This part joins a press's connecting rod to the top of the vertical screw that drives the slide. The datum is the screw's flat end, 80 mm across, with four M12 threads on a 34 mm square. The wrist pin, 70.09 mm in diameter, lies level with its axis 115 mm above the datum and must be held fast; on it swings the rod's eye, 76.2 mm wide and 56 mm in radius, by 6° either way, while the rod's other end comes down to 103 mm above the pin's axis. The worst push is 400 kN at overload, and the worst pull 25 kN. It works in dripping oil, and 48 are made a year.

The push has to get from the two ends of a pin into a screw only 80 mm across, so the floor between the cheeks is what matters. I mill the fork from a C45 block, 100 x 140 x 168 mm, with a 50 mm floor. At overload the floor sees about 6.5 kN m at the screw holes, over a net 26,900 mm³: 240 MPa, below the yield of some 275 MPa but the fork's weakest place.

The slot is 77 mm wide, 0.8 mm more than the eye, with 9 mm corner radii. It leaves cheeks of 31.5 mm, on which the pin presses with 91 MPa. Both cheeks are bored 70 mm in one pass, so the pin is a 0.09 mm press fit and stays in line.

Four counterbored holes sink the M12 heads below the floor, and the eye passes 9 mm above it. The pull puts about 75 MPa in those screws. The fork is blackened.

CAD program (CadQuery, mm):

```python
"""Fork."""

import cadquery as cq

ROD_T = 76.2
WRIST_D = 70
FORK_W, FORK_L, FORK_H, FORK_FLOOR, FORK_GAP, FORK_R, WRIST_H = 100, 140, 168, 50, ROD_T + 0.8, 9, 115
HOLE, HEAD = 13.5, 18  # M12 clearance and head diameters

slot = (
    cq.Workplane("XY", origin=(0, 0, FORK_FLOOR))
    .box(FORK_W, FORK_GAP, FORK_H, centered=(True, True, False))
    .edges("|X and <Z")
    .fillet(FORK_R)
)

wrist = cq.Workplane("XZ", origin=(0, 0, WRIST_H)).circle(WRIST_D / 2).extrude(FORK_L / 2, both=True)

result = (
    cq.Workplane("XY")
    .box(FORK_W, FORK_L, FORK_H, centered=(True, True, False))
    .cut(slot)
    .cut(wrist)
    .copyWorkplane(cq.Workplane("XY", origin=(0, 0, FORK_FLOOR)))
    .rarray(2 * 17, 2 * 17, 2, 2)
    .cboreHole(HOLE, HEAD + 2, 13)
)
```
